Inside the dry box of a pool cleaner, the right gearmotor must be kept from turning in reaction to its own shaft. A precise bore in the box already locates its 12 mm nose, and nothing may pull it out of that line. From the shaft's axis and the gearbox's face: the gearbox's centre is 7 mm behind the shaft, with four M3 holes on a 31 mm circle at 30 degrees either side of vertical; the box's wall is 5.8 mm outboard; and the box offers a boss for one 4 mm screw, 44 mm behind the shaft, 39 below it and 10 inboard. The peak torque is 0.96 N m. Yearly number: 30,000.

With the nose already located, I design a torque arm and not a mount. At 44 mm the peak torque puts only 0.96 / 0.044 = 22 N on the boss, so 2 mm galvanised sheet is ample in a dry box. A progressive die makes it at this number.

It is an angle. The upright plate lies on the gearbox's face with four 3.3 mm holes. Plate and M3 heads together take 4.4 of the 5.8 mm before the wall. The nose passes through a 12.2 mm hole and is not held by it.

The foot, 53 mm wide, turns inboard over the boss with an inside bend of 2 mm. Its hole is 5.2 mm for the 4 mm screw. The arm can thus swing about the nose until the foot meets the boss, and tightening the screw does not drag the motor sideways.

The part in build123d (millimetres):

```python
"""Right bracket. A torque arm: the box's pilot bore locates the gearbox, and the arm swings about it until its foot meets the boss.
Drawn in its place in the robot: x points outboard, y ahead and z up. The shaft's axis is at y = 76, z = 72, and the gearbox's face at x = 119."""

import math
from build123d import *

WHEEL_Y, AXLE_Z = 114, 72
MODULE = 2
RING_TEETH = 50
PINION_TEETH = 12
MESH_R = MODULE * (RING_TEETH - PINION_TEETH) / 2
PINION_Y = WHEEL_Y - MESH_R
MOTOR_X = 119
MOTOR_OFFSET = 7
MOTOR_PCD = 31
SHEET_T = 2
NOSE_D = 12
BRACKET_Z, BRACKET_SCREW, BRACKET_HOLE = 33, (109, 32), 5.2


def polar(r, degrees):
    return r * math.cos(math.radians(degrees)), r * math.sin(math.radians(degrees))


def runs(corners, grow=0, z=0):
    """The straights (two points) and arcs (three) through corners (x, y, radius), anticlockwise, grown outward."""
    points, bends = [Vector(c[0], c[1], z) for c in corners], []
    for k, corner in enumerate(corners):
        a, b = (points[k] - points[k - 1]).normalized(), (points[(k + 1) % len(points)] - points[k]).normalized()
        turn = math.atan2(a.cross(b).Z, a.dot(b))
        out = Vector(a.Y + b.Y, -a.X - b.X).normalized()
        tip, r = points[k] + out * (grow / math.cos(turn / 2)), corner[2] if len(corner) > 2 else 0
        r = r and math.copysign(r, turn) + grow
        lead = r * math.tan(turn / 2)
        bends.append((tip - a * lead, tip - out * (r / math.cos(turn / 2) - r), tip + b * lead) if r else (tip,))
    return [run for bend, after in zip(bends, bends[1:] + bends[:1]) for run in (bend, (bend[-1], after[0])) if len(run) > 1]


def outline(corners, grow=0, z=0):
    return Wire([Edge.make_line(*run) if len(run) == 2 else Edge.make_three_point_arc(*run) for run in runs(corners, grow, z)])


MOTOR_HOLES = [polar(MOTOR_PCD / 2, a) for a in (60, 120, 240, 300)]  # about the gearbox's middle
BRACKET_Y = (21, 74)
BRACKET_PLATE = [(BRACKET_Y[1], 43, 0), (87, 73, 9), (84, 93, 6), (52, 93, 8), (BRACKET_Y[0], 43, 0)]
BRACKET_TOE_X = 103

t, low = SHEET_T, BRACKET_Z + 2 * SHEET_T
with BuildPart() as bracket:
    with BuildSketch(Plane.YZ.offset(MOTOR_X)):
        add(Face(outline([(BRACKET_Y[0], low), (BRACKET_Y[1], low), *BRACKET_PLATE])))
        with Locations([(PINION_Y - MOTOR_OFFSET + y, AXLE_Z + z) for y, z in MOTOR_HOLES]):
            Circle(1.65, mode=Mode.SUBTRACT)
        with Locations((PINION_Y, AXLE_Z)):
            Circle(NOSE_D / 2 + 0.1, mode=Mode.SUBTRACT)
    extrude(amount=t)
    with BuildSketch(Plane.XZ.offset(-BRACKET_Y[0])):
        with Locations((MOTOR_X - t, low)):
            Circle(2 * t)
            Circle(t, mode=Mode.SUBTRACT)
            Rectangle(5, 5, align=(Align.MIN, Align.MAX), mode=Mode.INTERSECT)
    extrude(amount=BRACKET_Y[0] - BRACKET_Y[1])
    with BuildSketch(Plane.XY.offset(BRACKET_Z)):
        add(Face(outline([(BRACKET_TOE_X, BRACKET_Y[0]), (MOTOR_X - t, BRACKET_Y[0]), (MOTOR_X - t, BRACKET_Y[1]), (BRACKET_TOE_X, BRACKET_Y[1])])))
        with Locations(BRACKET_SCREW):
            Circle(BRACKET_HOLE / 2, mode=Mode.SUBTRACT)
    extrude(amount=t)

result = bracket.part
```
